At the foot of a bucket ladder two wheels guide the chains through the soil. They turn on one fixed axle, which also has to move to tension the chains.

All from the ladder's middle, on both sides, in mm:

- Side plates from 87.5 to 97, each with a slot 14.2 wide that allows 14 of travel.
- A tensioning screw, M5, comes up the middle of each plate, at 92.3, and pulls the axle along.
- Each wheel runs on two 608 bearings (8 bore), from 103 to 117. A lip seal of 12 bore runs on the axle from 99 to 103.
- Outside the bearings sits a loose ring, 7 long, and then an M8 lock nut.
- Load: up to 1,150 N on each wheel, centred at 110.

The place is buried in abrasive, sometimes damp soil. One a year.

The axle steps down from the middle outward, so everything goes on from the ends. Between the plates it is 15.9 mm, and those shoulders keep it centred. In the slots it is 14 mm, then 12 mm for the seal, 7.98 mm for the bearings, and M8 at the ends.

The 12 mm land ends at 103 mm, where it stops the inner bearing ring. The 7.98 mm seat ends at 123, 1 mm short of the nut's face, so the nut clamps the rings and not the end of its own thread.

Two sections are about equally stressed. At the start of the 7.98 mm seat, 1,150 N on a lever of 7 mm gives 8 N m, or 161 MPa. In the plate's middle, where the tensioning screw's hole crosses the axle, a lever of 17.7 mm gives 20 N m, or about 165 MPa. Stainless 303 bears both with a modest margin, and the seal's track won't rust.

An M5 thread goes right across the axle within each plate, for the tensioning screws. Turning does the rest.

CAD program (FreeCAD, mm):

```python
"""Foot axle."""

import FreeCAD as App
import Part
from FreeCAD import Vector

SIDES = (-1, 1)
PLATE = 9.53
SMALL_BEARING = (8, 22, 7)
JOURNAL = SMALL_BEARING[0] - 0.02
TIP_SHAFT_D = 15.875
WHEEL_SPACER = 7
WHEEL_STACK = 2 * SMALL_BEARING[2] + WHEEL_SPACER
CHAIN_Y = 110
LADDER_IN = 87.5
LADDER_OUT = LADDER_IN + PLATE
TAKE_UP_Y = LADDER_IN + PLATE / 2
TAKE_UP_D = 14


def half_section(*points):
    """Radius and height of a turned piece's corners."""
    corners = [Vector(r, 0, z) for r, z in points]
    return Part.Face(Part.makePolygon(corners + corners[:1]))


def steps(start, *lands, lead, eased=()):
    """The half section of a stepped shaft: each land's diameter and end, with lead-ins at both ends and on the eased lands."""
    points, z = [], start
    for k, (d, end) in enumerate(lands):
        first = k == 0 or k in eased and d > lands[k - 1][0]
        last = k == len(lands) - 1 or k in eased and d > lands[k + 1][0]
        points += [(d / 2 - lead, z), (d / 2, z + lead)] if first else [(d / 2, z)]
        points += [(d / 2, end - lead), (d / 2 - lead, end)] if last else [(d / 2, end)]
        z = end
    return half_section((0, start), *points, (0, z))


FOOT_SEAT = CHAIN_Y - SMALL_BEARING[2]
FOOT_THREAD = 12

land, seat = LADDER_OUT + 0.4, FOOT_SEAT + WHEEL_STACK - 1
end = seat + FOOT_THREAD
profile = steps(-end, (8, -seat), (JOURNAL, -FOOT_SEAT), (12, -land), (TAKE_UP_D, -LADDER_IN), (TIP_SHAFT_D, LADDER_IN),
                (TAKE_UP_D, land), (12, FOOT_SEAT), (JOURNAL, seat), (8, end), lead=0.7, eased=[2, 3, 5, 6])
part = profile.revolve(Vector(0, 0, 0), Vector(0, 0, 1), 360)
for s in SIDES:
    part = part.cut(Part.makeCylinder(5 / 2, 40, Vector(-20, 0, s * TAKE_UP_Y), Vector(1, 0, 0)))  # M5

result = part
Part.show(result)
```
